The coral face of a toy pug fills an opening in the white head, about 70 mm wide and reaching from y = -21 to 43, and must continue the head's rounded surface. Measure x from the middle, y up and z forward from the head's parting plane. Four lugs of the head, with front faces at z = 28, offer 2.6 mm tapping screws from behind at (±10, -15.3) and (±25.5, 4); a lamp bar with its front at z = 11.8 offers two more at (±10.5, 35.5).

Oval eyeballs, 14 x 17.6 mm, look out at (±21.2, 24.2), their tops leaning 15° inward; their 1.2 mm flanges lie on the bar. A separate nose, 11.6 x 8.5 mm, sits at z = 39.5 with a 3 mm peg at (0, 19.3), and a tongue has a root 5.2 x 2.8 mm centred at (0, -1), seated at z = 35. A child may push the muzzle back with 90 N at (0, -10). 100,000 are needed a year.

The colour has to end cleanly at the eyes and cheeks, so the mask is one coral ABS moulding that needs no paint. The mould opens along z: the edge, eye holes, nose pocket and mouth all have draft along z.

The wall is 1.6 mm. Face and muzzle are one hollow form, blended with a 2 mm radius where they meet. Four bosses stand on the lugs at z = 28 and take the 90 N push; the chin's two get most of it, 90 × 14 / 19.3 / 2 = 33 N each. Two long posts reach back to the lamp bar and tie down the brow, which the lugs don't reach.

Round each eye a socket wall of about 1.1 mm runs back to z = 13, where it traps the eyeball's flange against the bar. Floors 3 mm thick behind nose and mouth give the cemented peg and root some length. Over the eyes the edge would run out to a knife inside the head, so it is cut back. Three whisker dots stand proud on each side. Plain balls wouldn't leave the mould cleanly: the outermost, at (±19.3, 11.6), sits on a slope of about 54° and would overhang it by some 0.3 mm. So a pin, 0.04 mm slimmer than the ball, runs from each ball's centre straight back into the wall and fills the overhang to within 0.02 mm. It ends about 0.4 mm short of the wall's inner face, so that no lump stands inside the muzzle.

CAD program (FreeCAD, mm):

```python
"""Mask."""

import math
import FreeCAD as App
import Part
from FreeCAD import Vector

WALL = 1.6
RIB = 1.2
DRAFT = 0.7
SCREW_LONG = 8
PILOT_D = 2.1
BOSS_D = 5.2
CONTOURS = 16
MUZZLE_BLEND = 2
HEAD_RIM = [(0, -39), (17, -35.5), (33, -25), (43, -10), (44, 6), (40, 22), (30.5, 38.5), (19, 47), (0, 47.5)]
FACE_SWELLINGS = [(10, 44, 13, 10, 4.6), (0, 40, 7, 12, -1), (15, 31, 11, 9, -1.5), (30, 23, 12, 13, -13), (31, 2, 14, 12, 6), (0, -10, 21, 11, 13), (0, 18, 12, 14, 1.5)]
FACE_CROWN, FACE_DEPTH, FACE_FULL = (0, 11), 33.5, 2.7
MASK_BRIDGE = [(-5.2, 24), (0, 24.9), (5.2, 24)]
MASK_PATCH = [(5.2, 24), (5.6, 32), (7.5, 39), (13, 42.8), (24, 39), (31, 31), (34.7, 21.5), (33, 14), (26, 11.6)]
MASK_CHEEK = [(26, 10.2), (29.5, 8.2), (31.3, 4.5), (29, -0.5), (25.7, -4.2)]
MASK_CHIN = [(25.7, -4.2), (22.5, -11.5), (13, -19), (0, -21)]
MASK_LUGS = [((10, -15.3), -68, 4.4), ((25.5, 4), 0, 5.8)]  # chin and cheek: the screw
MASK_SEAT = 28
MUZZLE_RIM = [(0, -6), (14, -7), (27.5, -4), (32.5, 4), (26.5, 11.8), (20, 16.5), (10.5, 23), (0, 25.2)]
MUZZLE_SWELLINGS = [(0, -1.3, 7, 6, -12), (0, 8, 2.5, 7, -1.6), (27, 4, 8.5, 8, -6), (9, 9, 8, 8, 1.2)]
MUZZLE_BASE, MUZZLE_CROWN, MUZZLE_DEPTH, MUZZLE_FULL = 20, (0, 17), 27.3, 2.6
WHISKERS = [(19.3, 11.6, 2.2), (17.7, 8, 2.2), (13.6, 11.3, 1.7)]
NOSE_RIM = [(0, 14.6), (3.6, 16), (5.8, 19.6), (4.2, 22.3), (0, 23.1)]
NOSE_CROWN = (0, 19.3)
NOSE_SEAT = 39.5
MOUTH = [(0, 4.4), (-4.2, 0.8), (-8.6, -2.7), (0, -3.7), (8.6, -2.7), (4.2, 0.8)]
MOUTH_FLOOR = 35
TONGUE_ROOT = (5.2, -2.4, 0.4)  # wide, from and to
EYE_AT, EYE_TURN, EYE_OVAL, EYE_DRAFT = (21.2, 24.2), 15, (7, 8.8), 1.3
EYE_SEAT, EYE_FLANGE = 13, 1.2
PEG_D = 3
BAR_SCREWS = {"brow": (0, 30), "cheek": (36.5, 7), "mask": (10.5, 35.5)}


def cosd(angle):
    return math.cos(math.radians(angle))


def tand(angle):
    return math.tan(math.radians(angle))


def both(half):
    """A whole outline from its right half, which starts and ends on the centre line."""
    return [*half, *((-x, y) for x, y in half[-2:0:-1])]


def grown(points, by):
    """A closed outline moved outward."""
    ring = [Vector(*p) for p in points]
    turn = math.copysign(1, sum(a.cross(b).z for a, b in zip(ring, ring[1:] + ring[:1])))
    moved = []
    for before, p, after in zip(ring[-1:] + ring, ring, ring[1:] + ring[:1]):
        a, b = ((d.normalize() * turn).cross(Vector(0, 0, 1)) for d in (p - before, after - p))
        q = p + (a + b) * (by / max(1 + a.dot(b), 0.2))
        moved.append((q.x, q.y))
    return moved


def spline(points, **options):
    curve = Part.BSplineCurve()
    curve.interpolate(Points=points, **options)
    return curve.toShape()


def smooth(points, z=0):
    return Part.Wire([spline([Vector(*p, z) for p in points], PeriodicFlag=True)])


def polygon(points):
    return Part.makePolygon([*points, points[0]])


def sewn(faces):
    """A solid from the faces that enclose it."""
    skin = Part.makeCompound(faces)
    skin.sewShape()
    solid = Part.makeSolid(skin)
    if not solid.isValid():
        solid.fix(1e-6, 1e-7, 1e-3)
    return solid


def prism(points, z0, z1, draft=DRAFT):
    """A cornered outline at z0, drawn out to z1; it narrows by the draft."""
    narrow = grown(points, -abs(z1 - z0) * tand(draft))
    low = [Vector(*p, z0) for p in points]
    high = [Vector(*p, z1) for p in narrow]
    sides = [[low[k - 1], low[k], high[k], high[k - 1]] for k in range(len(points))]
    return sewn([Part.Face(polygon(corners)) for corners in (low, high, *sides)])


def smooth_prism(points, z0, z1, draft=DRAFT):
    narrow = grown(points, -abs(z1 - z0) * tand(draft))
    return Part.makeLoft([smooth(points, z0), smooth(narrow, z1)], True, True)


def peg(at, d, z0, z1, draft=DRAFT):
    """A round peg or hole of diameter d at z0; it narrows toward z1 by the draft."""
    length = abs(z1 - z0)
    foot = Vector(*at, min(z0, z1))
    if not draft:
        return Part.makeCylinder(d / 2, length, foot)
    radii = [d / 2, d / 2 - length * tand(draft)]
    if z1 < z0:
        radii.reverse()
    return Part.makeCone(radii[0], radii[1], length, foot)


def oval(radii, z0, z1, draft=DRAFT):
    """An upright oval, longer along y."""
    less = abs(z1 - z0) * tand(draft)
    wires = []
    for k, z in ((0, z0), (less, z1)):
        ellipse = Part.Ellipse(Vector(0, radii[1] - k, z), Vector(k - radii[0], 0, z), Vector(0, 0, z))
        wires.append(Part.Wire([ellipse.toShape()]))
    return Part.makeLoft(wires, True, True)


def ball(at, r):
    """A sphere with its poles along y and its seam underneath."""
    sphere = Part.makeSphere(r)
    sphere.Placement = App.Placement(Vector(*at), App.Rotation(Vector(0, 0, -1), Vector(-1, 0, 0), Vector(0, 1, 0)))
    return sphere


class Dome:
    """A sculpted half body on the XY plane, lofted through contours from its rim to its crown.

    It rises as a cushion does, so that every face has draft; "full" squares its shoulders, and swellings raise or sink it locally."""

    def __init__(self, rim, crown, height, full=0.3, swellings=(), paired=False, around=40, first=0):
        line = smooth(rim).Edges[0]
        length = line.Length
        spots = [line.valueAt(line.getParameterByLength((k + first) / around % 1 * length)) for k in range(around)]
        self.rim = [(p.x, p.y) for p in spots]
        self.crown, self.height, self.full = crown, height, full
        self.swellings = [*swellings, *((-x, *rest) for x, *rest in swellings if x and paired)]
        self.deepest = self.inset(*crown)

    def inset(self, x, y):
        """How far a point lies inside the rim, as a smooth mean over all directions."""
        rays, total = [(a - x, b - y) for a, b in self.rim], 0
        for (ax, ay), (bx, by) in zip(rays, rays[1:] + rays[:1]):
            angle, a, b = math.atan2(ax * by - ay * bx, ax * bx + ay * by), 1 / math.hypot(ax, ay), 1 / math.hypot(bx, by)
            total += angle * (a * a + ((a + b) / math.cos(angle / 2)) ** 2 + b * b) / 6
        return math.sqrt(math.tau / abs(total))

    def rise(self, x, y):
        filled = (1 - math.exp(-self.full * self.inset(x, y) / self.deepest)) / (1 - math.exp(-self.full))
        lean = tand(2.6) * self.height / self.deepest * self.full / (1 - math.exp(-self.full))
        height = self.height + sum(h * math.exp(-(((x - a) / ra) ** 2) - ((y - b) / rb) ** 2) for a, b, ra, rb, h in self.swellings)
        return height * (math.sqrt(filled + lean**2) - lean) / (math.hypot(1, lean) - lean)

    def contour(self, angle):
        spots = [[c + (v - c) * cosd(angle) for v, c in zip(p, self.crown)] for p in self.rim]
        return [Vector(x, y, self.rise(x, y) if angle else 0) for x, y in spots]

    def rings(self, wall=0):
        """The contours, moved in by the wall. The last is a tiny flat at the crown."""
        x, y = self.crown
        top = Vector(x, y, self.rise(x, y))
        up = Vector(top.z - self.rise(x + 0.1, y), top.z - self.rise(x, y + 0.1), 0.1).normalize()
        rings = []
        for k in range(CONTOURS):
            angle = 88 * k / (CONTOURS - 1)
            ring = self.contour(angle)
            if k == CONTOURS - 1:
                ring = [p - up * ((p - top).dot(up) + wall) for p in ring]
            elif wall:
                slopes = [b - a for a, b in zip(self.contour(max(angle - 3, 0)), self.contour(angle + 3))]
                normals = [(b - a).cross(s).normalize() for a, b, s in zip(ring[-1:] + ring, ring[1:] + ring[:1], slopes)]
                inward = -wall * math.copysign(1 if k else 0.94, sum(n.z for n in normals))
                ring = [p + Vector(n.x, n.y, n.z if k else 0) * inward for p, n in zip(ring, normals)]
            rings.append(ring)
        return rings

    def solid(self, wall=0):
        return lofted(self.rings(wall))


def hollowed(form, room):
    """A half shell: the form less the room inside it. Both stand on the XY plane, where the rim joins them."""
    def on_rim(face):
        return isinstance(face.Surface, Part.Plane) and abs(face.CenterOfMass.z) < 1e-5

    outer, inner = ([face for face in shape.Faces if on_rim(face)] for shape in (form, room))
    rim = [piece for face in outer for piece in face.cut(inner).Faces]
    return sewn([face for shape in (form, room) for face in shape.Faces if not on_rim(face)] + rim)


def creases(form):
    """The edges in which two sculpted faces meet."""
    sculpted = [face.Edges for face in form.Faces if isinstance(face.Surface, Part.BSplineSurface)]
    return [edge for edge in form.Edges if sum(any(edge.isSame(e) for e in edges) for edges in sculpted) == 2]


def lofted(rings):
    wires = [Part.Wire([spline(ring, PeriodicFlag=True, Parameters=[float(k) for k in range(len(ring) + 1)])]) for ring in rings]
    return Part.makeLoft(wires, True, False, False, 8)


FACE = Dome(both(HEAD_RIM), FACE_CROWN, FACE_DEPTH, FACE_FULL, FACE_SWELLINGS, paired=True, around=48)
MUZZLE = Dome(both(MUZZLE_RIM), MUZZLE_CROWN, MUZZLE_DEPTH, MUZZLE_FULL, MUZZLE_SWELLINGS, paired=True, around=56, first=22)


def pilot(at, z0, z1):
    """The hole in which a screw cuts its thread, from its mouth."""
    return peg(at, PILOT_D, z0, z1)


EYES = [
    App.Placement(Vector(EYE_AT[0], EYE_AT[1], 0), App.Rotation(Vector(0, 0, 1), EYE_TURN)),
    App.Placement(Vector(-EYE_AT[0], EYE_AT[1], 0), App.Rotation(Vector(0, 0, 1), 180 - EYE_TURN)),
]
BAR_TOP = EYE_SEAT - EYE_FLANGE


def pair(at):
    return [at, (-at[0], at[1])]


MASK_POSTS = [at for lug in MASK_LUGS for at in pair(lug[0])]


def mask_outline(by, z):
    """Eye patches, cheeks and chin, moved outward."""
    side = [MASK_PATCH, [MASK_PATCH[-1], MASK_CHEEK[0]], MASK_CHEEK]
    runs = [MASK_BRIDGE, *side, MASK_CHIN + [(-x, y) for x, y in MASK_CHIN[-2::-1]]]
    runs += [[(-x, y) for x, y in run[::-1]] for run in side[::-1]]
    points, edges, start = grown([p for run in runs for p in run[:-1]], by), [], 0
    for run in runs:
        edges.append(spline([Vector(*points[(start + k) % len(points)], z) for k in range(len(run))]))
        start += len(run) - 1
    return Part.Wire(edges)


def mask_prism():
    return Part.makeLoft([mask_outline((25 - z) * tand(DRAFT), z) for z in (-3, 52)], True, True)


def mask_form(wall=0):
    form = FACE.solid(wall).fuse(MUZZLE.solid(wall).translated(Vector(0, 0, MUZZLE_BASE)))
    if not wall:
        form = form.makeFillet(MUZZLE_BLEND, creases(form))
    return form


def nose_pocket(by, floor):
    return smooth_prism(grown(both(NOSE_RIM), by), floor, 55, -DRAFT)


def mouth_pocket(by, floor):
    return prism(grown(MOUTH, by), floor, 55, -DRAFT)


def eye_holes():
    return [oval([r + 0.1 for r in EYE_OVAL], EYE_SEAT - 1, 40, EYE_DRAFT).transformed(eye.toMatrix()) for eye in EYES]


def feathers():
    """Over the eyes the mask's edge would run out to a knife inside the head; it is cut back."""
    profile = [(9.5, 10), (9.5, 23.5), (13, 21.8), (17.3, 19.6), (21.4, 17.9), (26, 15.3), (26, 10)]
    return [Part.Face(polygon([Vector(hand * x, 38.8, z) for x, z in profile])).extrude(Vector(0, 46 - 38.8, 0)) for hand in (1, -1)]


def tongue_root(z0, z1):
    wide, low, high = TONGUE_ROOT
    return Part.makeBox(wide, high - low, z1 - z0, Vector(-wide / 2, low, z0))


posts = pair(BAR_SCREWS["mask"])
sockets = [oval([r + RIB for r in EYE_OVAL], EYE_SEAT, 40, -DRAFT).transformed(eye.toMatrix()) for eye in EYES]
bosses = [*(peg(at, BOSS_D, BAR_TOP, 45, -DRAFT) for at in posts), *(peg(at, BOSS_D, MASK_SEAT, 50, -DRAFT) for at in MASK_POSTS)]
room = mask_form(WALL).cut([*sockets, *bosses, nose_pocket(RIB, NOSE_SEAT - 3), mouth_pocket(RIB, MOUTH_FLOOR - 3)])
mask = hollowed(mask_form(), room)
mask = mask.common(mask_prism())
mask = mask.cut(feathers())
dots = [(x, y, MUZZLE_BASE + MUZZLE.rise(x, y) - 0.5, d + 0.2) for u, y, d in WHISKERS for x in (u, -u)]
mask = mask.fuse([ball((x, y, z), d / 2) for x, y, z, d in dots])
under_skin = MUZZLE.solid(RIB).translated(Vector(0, 0, MUZZLE_BASE))
mask = mask.fuse([peg((x, y), d - 0.04, z, z - 2.5, -DRAFT).cut(under_skin) for x, y, z, d in dots])  # they fill the balls' overhang along z, and end within the wall
mask = mask.cut([*eye_holes(), nose_pocket(0.1, NOSE_SEAT), mouth_pocket(0, MOUTH_FLOOR)])
mask = mask.cut([peg(NOSE_CROWN, PEG_D, 30, 45, 0), tongue_root(30, 40), *(pilot(at, BAR_TOP, FACE.rise(*at) - 2.5) for at in posts)])
mask = mask.cut([pilot(at, MASK_SEAT, MASK_SEAT + SCREW_LONG + 1) for at in MASK_POSTS])

result = mask
Part.show(result)
```
